- Four of these posts hold the roof plate of a racing quadcopter parallel to its deck, 35 mm apart face to face.
- An M3 screw enters each end on the axis and reaches 6 mm in.
- Fitters hold the post with their fingers while they start the screws.
- Propeller tips sweep a circle whose edge passes about 9 mm from the post's axis.
- Worst load: an upside-down fall from 2 m may put about 500 N along one post.
- The deck is a conductive sheet that corrodes bare light metal when wet.
- 8,000 a year.

A plain round post, 5 mm across and 35 long, does the job and leaves more than 6 mm to the blades.

The weakest section is at the end face, where the chamfer leaves 4.4 mm across round the thread: π/4 x (4.4² - 3²) = 8.14 mm², so 500 N gives 61 MPa. Aluminium 6061-T6 takes several times that and weighs a third of steel. It is anodised, because it stands on the conductive sheet.

Each end is tapped M3 for 8 mm, 2 mm more than the screw needs, and the tap drill runs 1.5 mm further so the tap doesn't bottom. The middle stays solid.

Turning from 5 mm bar suits the shape, since both ends are faced and tapped on the same axis. A diamond knurl gives fingers a grip without spanner flats, and 0.3 mm chamfers take the burr off the ends.

The model, in FreeCAD:

```python
"""Standoff. Diamond knurled, tapped M3 at both ends."""

import FreeCAD as App
import Part
from FreeCAD import Vector

STANDOFF_D = 5
STANDOFF_L = 35
STANDOFF_THREAD = 8
LEAD_IN = 0.3

standoff = Part.makeCylinder(STANDOFF_D / 2, STANDOFF_L)
standoff = standoff.makeChamfer(LEAD_IN, [e for e in standoff.Edges if isinstance(e.Curve, Part.Circle)])
for z in (0, STANDOFF_L - STANDOFF_THREAD):
    standoff = standoff.cut(Part.makeCylinder(1.5, STANDOFF_THREAD, Vector(0, 0, z)))
for z in (STANDOFF_THREAD, STANDOFF_L - STANDOFF_THREAD):
    # the tap drill runs on past the thread
    standoff = standoff.cut(Part.makeCylinder(1.25, 3, Vector(0, 0, z - 3 / 2)))

result = standoff
Part.show(result)
```
